Inside a two-stage hydraulic jack, the inner piston stands on a screwed-in floor at the bottom of the outer piston, the sleeve. We need that floor, 3,000 a year. Its top face is the datum; depths go down from there.

The sleeve has an M44×1.5 thread, open at its underside 10 mm down. The thread ends 4.3 mm down, at a round relief 44.2 mm across. Above the relief, a 45 degree cone seat narrows to 41.5 mm at the datum. With the jack closed, the body's flat floor is 10.5 mm down, and the sleeve must not touch it. The inner piston stands on a 32 mm pad, with a 0.5 mm gap round it out to the 40 mm bore.

Oil at 700 bar has to pass from below into that gap, and also has to get under the floor when the jack is closed. While lifting, the piston presses down with 110 kN more than the oil carries. With the jack closed, up to 198 kN goes straight through to the body. It can only be tightened from below.

The disc is 10.5 mm thick, turned from tempered 42CrMo4 bar and blackened. Its lower face is a 32 mm pad, 0.5 mm proud of the rest, so the closed jack rests on the pad and oil can flow in round it. The two faces must be parallel, because the inner piston stands on one and the jack on the other.

The upper edge is a 45 degree cone that centres the disc in the sleeve. Little more than three turns of thread bear. At their root the turns fill three quarters of the 4.7 mm they span, so 110 kN gives about 235 MPa of shear on average, but the first turn takes more than its share and will limit the life.

Two 4 mm holes at 15.5 mm radius do two jobs. They cross the edge of both pads, so each opens into the oil gap above and below, and they take a pin spanner from underneath. Four millimetres is a stock drill, used in a simple jig.

CAD program (FreeCAD, mm):

```python
"""Sleeve floor. Z runs up from the underside of the lower pad; the datum, the top face, is at Z = 10.5."""

import FreeCAD as App
import Part
from FreeCAD import Vector

RELIEF_R = 1.5
LEAD_W = 0.75
PAD_D, PAD_H = 32, 0.5  # each stage lands on a pad, round which the oil gets under it
CHAMFER = 1
INNER_D = 40
DISC_D, DISC_H = 44, 10.5  # M44x1.5
DISC_HOLE_D, DISC_HOLE_X = 4, 15.5  # for the oil and a pin spanner

# Upper end of the thread: a cone that centres in the sleeve's seat.
seat = INNER_D + 2 * LEAD_W
cone_z = DISC_H - (DISC_D - seat) / 2

profile = Part.makePolygon([
    Vector(0, 0, DISC_H),
    Vector(seat / 2, 0, DISC_H),
    Vector(DISC_D / 2, 0, cone_z),
    Vector(DISC_D / 2, 0, PAD_H + CHAMFER),
    Vector(DISC_D / 2 - CHAMFER, 0, PAD_H),
    Vector(PAD_D / 2 + PAD_H, 0, PAD_H),
    Vector(PAD_D / 2, 0, 0),
    Vector(0, 0, 0),
    Vector(0, 0, DISC_H),
])
disc = Part.Face(profile).revolve(Vector(0, 0, 0), Vector(0, 0, 1), 360)

cone_edges = [e for e in disc.Edges if all(abs(v.Z - cone_z) < 1e-6 for v in e.Vertexes)]
disc = disc.makeFillet(RELIEF_R, cone_edges)

holes = [
    Part.makeCylinder(DISC_HOLE_D / 2, DISC_H + 2, Vector(x, 0, -1))
    for x in (DISC_HOLE_X, -DISC_HOLE_X)
]
disc = disc.cut(holes)

result = disc
Part.show(result)
```
